- Holds a ball bearing with a spherical outside on a flat machine wall. Sizes run from the wall's face and the shaft axis.
- Bearing: steel sphere 47 mm, 17 mm wide, centre at 15 mm. It swivels 3 degrees each way and stays where it is set. It goes in and out by hand, with no loose retaining parts.
- A 1.5 mm pin on the sphere, 3.9 mm wallward of centre and 1.4 mm proud, needs a stop against creep.
- Two M10 bolts, 90 mm apart, each up to 0.5 mm out.
- Grease comes from an M6 nipple with a 7 mm hexagon. It must reach a 1.2 mm hole in the sphere, 4.2 mm outward of centre, wherever the ring has turned.
- A 3 mm key works radially at 28.6 mm from the wall.
- Loads: 6.6 kN radial, 1.32 kN axial; -20 to 100 °C.
- The foundry needs 3.5 mm walls; one lathe chucking each.
- 100,000 a year.

The bearing must swivel, stay put and come out by hand, all in one piece of metal. Grey iron grows with heat nearly as steel does, so the seat keeps its grip from -20 to 100 °C. Sand casting over a core forms the hollow back.

- **Seat:** 46.99 mm, 0.01 mm tight on the sphere, and narrower at both mouths. Two slots, 21.5 mm wide and 15.5 mm deep, let the ring in edgewise. One slot's walls also stop the pin.
- **Grease:** a 48 mm groove, 2.5 mm wide, runs right round at the hole's height. The M6 port opens into it from an 11 mm spot face.
- **Flange:** 12 mm holes in 11 mm pads, with a 7.5 mm web.
- **Height:** 25.5 mm, which stays under the key.
- **Walls:** about 4 mm outside the slots.

The mounting face, seat and groove are all turned from the back in one chucking.

CAD program (build123d, mm):

```python
"""Housing."""

import math
from build123d import *

LENGTH, WIDTH, HEIGHT = 113, 60, 25.5
BOLT_SPAN, BOLT_HOLE, CENTRE = 90, 12, 15  # ISO 3228, FL204
END_R = (LENGTH - BOLT_SPAN) / 2
WEB, PAD, BOSS_TOP = 7.5, 11, 24.8
DRAFT, SET_BACK = 1.5, 0.15  # boss and pads rise just inside the flange's outline
EDGE_R, WEB_FILLET, BOSS_FILLET = 1, 2, 3
EDGE_BREAK = 0.4  # round the mounting face and at both mouths of the bolt holes
PANEL_IN, PANEL_OUT, PANEL_ARC, PANEL_SLOPE = 24, 29.1, 72, 15
RELIEF_D, RELIEF_WIDE, RELIEF_DEEP, RELIEF_SLOPE = 50, 27, 1.7, 40  # the mouth is cut back inside each panel
SPHERE, MOUTH = 47, 45.8
SEAT = SPHERE - 0.01  # tight, so that friction holds the insert where it is set
SEAT_BAND = 2  # a straight relief round the seat's middle, cut in the sphere's finishing pass; the seat is gauged on it
BACK_MOUTH = 44.2  # a land that breaks the seat's rear edge
RECESS, RECESS_DEEP, CORE_DRAFT = 50, 6.5, 2
POCKET_LENGTH, POCKET_END_R, POCKET_DEEP = 70, 10, 3
SLOT_SPAN, SLOT_WIDE, SLOT_DEEP = 51.6, 21.5, 15.5  # loading slots
GROOVE_D, GROOVE_WIDE = 48, 2.5  # grease groove
GREASE_OFFSET = 4.2
PORT_Z, PORT_ANGLE, PORT_SEAT = CENTRE + GREASE_OFFSET, 129, 29
PORT_D = 6
SPOT_FACE = 11


def diamond(middle_r, end_r, span):
    """Two round ends, span apart, joined to a middle circle by tangents."""
    slope = math.asin((middle_r - end_r) / (span / 2))
    x, y = middle_r / math.sin(slope), middle_r / math.cos(slope)
    with BuildSketch() as outline:
        Polygon((x, 0), (0, y), (-x, 0), (0, -y))
        fillet(outline.vertices().group_by(Axis.X)[1], middle_r)
        fillet(outline.vertices().filter_by_position(Axis.Y, -1, 1), end_r)
    return outline.sketch


def housing_body():
    """The outside of the casting."""
    with BuildPart() as body:
        with BuildSketch():
            SlotCenterToCenter(BOLT_SPAN, 2 * (END_R - SET_BACK))
        extrude(amount=PAD, taper=DRAFT)
        fillet(body.edges().group_by(Axis.Z)[-1], EDGE_R)
        with BuildSketch():
            Circle(WIDTH / 2 - SET_BACK)
        extrude(amount=BOSS_TOP, taper=DRAFT)
        fillet([e for e in body.edges(Select.NEW) if e.center().Z > 1], BOSS_FILLET)
        fillet(body.edges().group_by(Axis.Z)[-1], EDGE_R)
        Box(2 * LENGTH, 2 * WIDTH, WEB, align=(Align.CENTER, Align.CENTER, Align.MIN))
        web = body.faces().filter_by(Plane.XY).sort_by(Axis.Z)[1]
        fillet(web.inner_wires()[0].edges(), WEB_FILLET)
        with BuildSketch():
            add(diamond(WIDTH / 2, END_R, BOLT_SPAN))
        extrude(amount=HEIGHT, taper=DRAFT, mode=Mode.INTERSECT)
        fillet([e for e in body.edges(Select.NEW) if e.bounding_box().min.Z > 1], EDGE_R)
        with BuildSketch(Plane.XY.offset(BOSS_TOP - EDGE_R)) as panel:
            Circle(PANEL_OUT)
            Circle(PANEL_IN, mode=Mode.SUBTRACT)
            Polygon((0, 0), *[Vector(WIDTH, 0).rotate(Axis.Z, s * PANEL_ARC / 2) for s in (-1, 1)], align=None, mode=Mode.INTERSECT)
            fillet(panel.vertices(), EDGE_R)
        mirror(extrude(amount=HEIGHT - BOSS_TOP + EDGE_R, taper=PANEL_SLOPE), Plane.YZ)
        fillet(body.edges().group_by(Axis.Z)[-1], EDGE_R / 2)
        with BuildPart(mode=Mode.SUBTRACT) as relief:
            with BuildSketch(Plane.XY.offset(HEIGHT)) as outline:
                Circle(RELIEF_D / 2)
                Rectangle(WIDTH, RELIEF_WIDE, mode=Mode.INTERSECT)
                fillet(outline.vertices().filter_by(lambda v: abs(v.Y) > 1), BOSS_FILLET)
            extrude(amount=-RELIEF_DEEP, taper=RELIEF_SLOPE)
            fillet(relief.edges().group_by(Axis.Z)[0], WEB_FILLET)
    return body.part


def housing_hollow():
    """The recess, loading slots and lightening pocket cored into the back."""
    with BuildPart() as hollow:
        with BuildSketch():
            add(diamond(SPHERE / 2, POCKET_END_R, POCKET_LENGTH - 2 * POCKET_END_R))
        extrude(amount=POCKET_DEEP, taper=CORE_DRAFT)
        fillet(hollow.edges().group_by(Axis.Z)[-1], WEB_FILLET)
        with BuildSketch():
            Circle(RECESS / 2)
        extrude(amount=RECESS_DEEP, taper=CORE_DRAFT)
        fillet(hollow.edges().group_by(Axis.Z)[-1], WEB_FILLET)
        with BuildSketch() as slots:
            Circle(SLOT_SPAN / 2)
            Rectangle(WIDTH, SLOT_WIDE, mode=Mode.INTERSECT)
            fillet(slots.vertices().filter_by(lambda v: abs(v.Y) > 1), BOSS_FILLET)
        extrude(amount=SLOT_DEEP, taper=CORE_DRAFT)
        fillet(hollow.edges().group_by(Axis.Z)[-1], WEB_FILLET)
    return hollow.part


def radial(angle, radius, z):
    """A plane that looks outward from the z axis."""
    out = Vector(1, 0).rotate(Axis.Z, angle)
    return Plane(out * radius + Vector(0, 0, z), x_dir=out.rotate(Axis.Z, 90), z_dir=out)


PORT = radial(PORT_ANGLE, PORT_SEAT, PORT_Z)

with BuildPart() as housing:
    add(housing_body())
    add(housing_hollow(), mode=Mode.SUBTRACT)
    with BuildSketch(Plane.XZ):
        with Locations((0, CENTRE)):
            Circle(SEAT / 2)
            Rectangle(SEAT, SEAT_BAND)
        split(bisect_by=Plane.YZ)
    revolve(mode=Mode.SUBTRACT)
    Cylinder(BACK_MOUTH / 2, 2 * CENTRE, mode=Mode.SUBTRACT)
    with BuildSketch(Plane.XY.offset(BOSS_TOP)):
        Circle(MOUTH / 2)
    extrude(amount=-4, taper=45, mode=Mode.SUBTRACT)
    with Locations((0, 0, PORT_Z)):
        Cylinder(GROOVE_D / 2, GROOVE_WIDE, mode=Mode.SUBTRACT)
    with GridLocations(BOLT_SPAN, 0, 2, 1):
        Hole(BOLT_HOLE / 2)
    mouths = housing.edges(Select.LAST).group_by(Axis.Z)[-1]
    chamfer(housing.faces().sort_by(Axis.Z)[0].edges() + mouths, EDGE_BREAK)
    with Locations(PORT.offset(1)):
        CounterBoreHole(PORT_D / 2, SPOT_FACE / 2, 1, depth=9)

result = housing.part
```
